Design the moving blade of a pair of powered shears for grape stalks, 20 a year, washed daily. Datum: pivot centre, blade shut, its edge along x; it opens 31° clockwise.

It turns on a pin seat 9.96 mm across and 2.85 mm long, between a flange below and the fixed blade above. The fixed blade's edge lies at y = 0.3 from x = 12 to 40. The cut takes 150 N at x = 24.

The drive is a roller, 8 mm across, circling at 12 mm radius about a shaft at (-41, 0). With the blade open, the crank must stand at dead centre, on the +y side; the roller then goes round the far side.

As it opens, the blade also pushes back a sprung finger by a 6 mm post, 17 mm from the pivot, which must end at 237°. Don't reach beyond x = 40.

Juice and a keen edge call for a hardenable stainless steel, so I choose type 420. The blade is laser-cut, hardened, then ground on both faces to 2.8 mm. Its bore is cut small and reamed to 10 mm before hardening, since a laser strays by about 0.1 mm and the pin's seat leaves only 0.04 mm of play. Along the pin, the 2.8 mm thickness leaves 0.05 mm of play in the 2.85 mm seat, so the blades stay close without binding.

The edge lies at y = 1.3 and so passes the fixed one by 1 mm when shut. A 25° bevel underneath leaves the sharp side against the fixed blade.

At dead centre the roller stands 17° off the line to the crank's shaft, at 163°. Shutting adds 31°, so the tail points to 194°. The roller moves between 39.2 and 53 mm from the pivot, and an 8.2 mm slot covers that. The cut's 3.6 N m needs 68 N at 53 mm, which bends the 14 mm wide tail at the hub with 31 MPa.

A lug whose face lies 3 mm beside the 268° line meets the finger's post and brings it to 237° when the blade is open.

The part in build123d (millimetres):

```python
"""Blade. Its hub always lies under the fixed blade, and the edges cross at the heel first. The bevel is underneath."""

import math
from build123d import *

BLADE_T = 2.8
BLADE_BEVEL = 25
BEAK = (12, 40)
BLADE_HUB_R = 11
BLADE_EDGE = 1.3
BLADE_BORE = 10
BLADE_OPEN, FINGER_OPEN, TAIL_W = 31, 25, 14
CRANK_AT = 41
CRANK_R = 12
FOLLOWER = (8, 5)
CRANK_OPEN = math.degrees(math.acos(CRANK_R / CRANK_AT))  # at both ends of the stroke the crank stands square to the slot, at dead centre
TAIL_ANGLE = 90 + CRANK_OPEN + BLADE_OPEN
POST_R = 17
POST_ANGLE = 262
POST_D = 6


def polar(radius, angle):
    return radius * math.cos(math.radians(angle)), radius * math.sin(math.radians(angle))


def turned_by(points, angle):
    c, s = polar(1, angle)
    return [(x * c - y * s, x * s + y * c) for x, y in points]


def blade_outline(bore=BLADE_BORE):
    """Shut, with its edge along x."""
    slot = (math.sqrt(CRANK_AT ** 2 - CRANK_R ** 2) - 0.5, CRANK_AT + CRANK_R + 0.5)
    lug = turned_by([(0, POST_D / 2), (POST_R + 3, POST_D / 2)], POST_ANGLE - FINGER_OPEN + BLADE_OPEN)
    with BuildSketch() as outline:
        Circle(BLADE_HUB_R)
        Polygon(*lug, (8, -17), (BEAK[0], -11), (BEAK[1], BLADE_EDGE - 7), (BEAK[1], BLADE_EDGE), (0, BLADE_EDGE), align=None)
        with Locations(polar(slot[0] / 2, TAIL_ANGLE)):
            Rectangle(slot[0], TAIL_W, rotation=TAIL_ANGLE)
        with Locations(polar(sum(slot) / 2, TAIL_ANGLE)):
            SlotCenterToCenter(slot[1] - slot[0], FOLLOWER[0] + 10, rotation=TAIL_ANGLE)
            SlotCenterToCenter(slot[1] - slot[0], FOLLOWER[0] + 0.2, rotation=TAIL_ANGLE, mode=Mode.SUBTRACT)
        Circle(bore / 2, mode=Mode.SUBTRACT)
    return outline.sketch


BEVEL_RUN = BLADE_T / math.tan(math.radians(BLADE_BEVEL))

with BuildPart() as blade:
    extrude(blade_outline(), amount=BLADE_T)
    with BuildSketch(Plane.YZ.offset(BEAK[0])):
        Polygon((BLADE_EDGE, 0), (BLADE_EDGE - BEVEL_RUN, 0), (BLADE_EDGE, BLADE_T), align=None)
    extrude(amount=BEAK[1], dir=(1, 0, 0), mode=Mode.SUBTRACT)

result = blade.part
```
